The bumper of a slow vehicle must give way when it meets a person, from whichever side, and then return. Four of these parts carry it and are its only springs.

- Bumper end: a flat upright face with two M6 screws, one 46 mm above the middle and one 46 mm below.
- Frame end: a parallel face 149.05 mm behind it, with the same pair of screws 135 mm to the side. This seat is 38 mm wide.
- Movement: 40 mm in any level direction, without a lasting bend.
- Push from all four together: at most 300 N at full movement.
- Weight: about 30 N each, with hardly any sag.
- Humid air; no lubrication.
- 160 a year.

The part has to be soft in two level directions and stiff upright. A strip standing on edge does that if it is folded into an L: one leg bends for pushes along the machine, the other for pushes across. Coil springs would need guides as well.

I cut it from 0.61 mm 301 spring strip, 120 mm high, and fold it with 2.5 mm inside radii. A short foot takes the bumper's screws. The long leg runs on to the frame's.

The free legs are 130 to 149 mm long. With both feet clamped, 7.5EI/L³ gives 1.0 to 1.5 N/mm, so four push with 160 to 240 N at 40 mm. The stress there is at most 3Etδ/L² = 820 MPa, which asks for full-hard strip. The weight acts on the strip's 120 mm height, where it is stiff.

The model, in CadQuery:

```python
"""Bumper mount."""

import cadquery as cq

CLEAR = {6: 6.6}  # clearance holes for metric screws
LEAF_T = 0.61  # spring strip
BEND = {LEAF_T: 2.5}  # inside radius of a bend, by thickness
BUMPER_SCREW_Z = (88, 185, 277)
LEAF_L, LEAF_REACH, LEAF_FOOT, LEAF_EDGE = 149.05, 135, (-14, 10), 14

LEAF_Z = sum(BUMPER_SCREW_Z[1:]) / 2
LEAF_HOLES = [z - LEAF_Z for z in BUMPER_SCREW_Z[1:]]


def make_bumper_mount():
    """A leaf whose two legs each give one way, and which is stiff upright; the bumper's screws are at the origin."""
    (heel, toe), half = LEAF_FOOT, LEAF_HOLES[1] + LEAF_EDGE
    r = BEND[LEAF_T] + LEAF_T  # outside radius of a bend
    leaf = (
        cq.Workplane("XY")
        .moveTo(LEAF_REACH + toe, LEAF_L)
        .lineTo(heel + r, LEAF_L)
        .tangentArcPoint((heel, LEAF_L - r), relative=False)
        .lineTo(heel, r)
        .tangentArcPoint((heel + r, 0), relative=False)
        .lineTo(toe, 0)
        .lineTo(toe, LEAF_T)
        .lineTo(heel + r, LEAF_T)
        .tangentArcPoint((heel + LEAF_T, r), relative=False)
        .lineTo(heel + LEAF_T, LEAF_L - r)
        .tangentArcPoint((heel + r, LEAF_L - LEAF_T), relative=False)
        .lineTo(LEAF_REACH + toe, LEAF_L - LEAF_T)
        .close()
        .extrude(half, both=True)
    )
    foot_holes = (
        cq.Workplane("XZ")
        .pushPoints([(0, z) for z in LEAF_HOLES])
        .circle(CLEAR[6] / 2)
        .extrude(-LEAF_T)
    )
    reach_holes = (
        cq.Workplane("XZ", origin=(0, LEAF_L, 0))
        .pushPoints([(LEAF_REACH, z) for z in LEAF_HOLES])
        .circle(CLEAR[6] / 2)
        .extrude(LEAF_T)
    )
    return leaf.cut(foot_holes).cut(reach_holes)


result = make_bumper_mount()
```
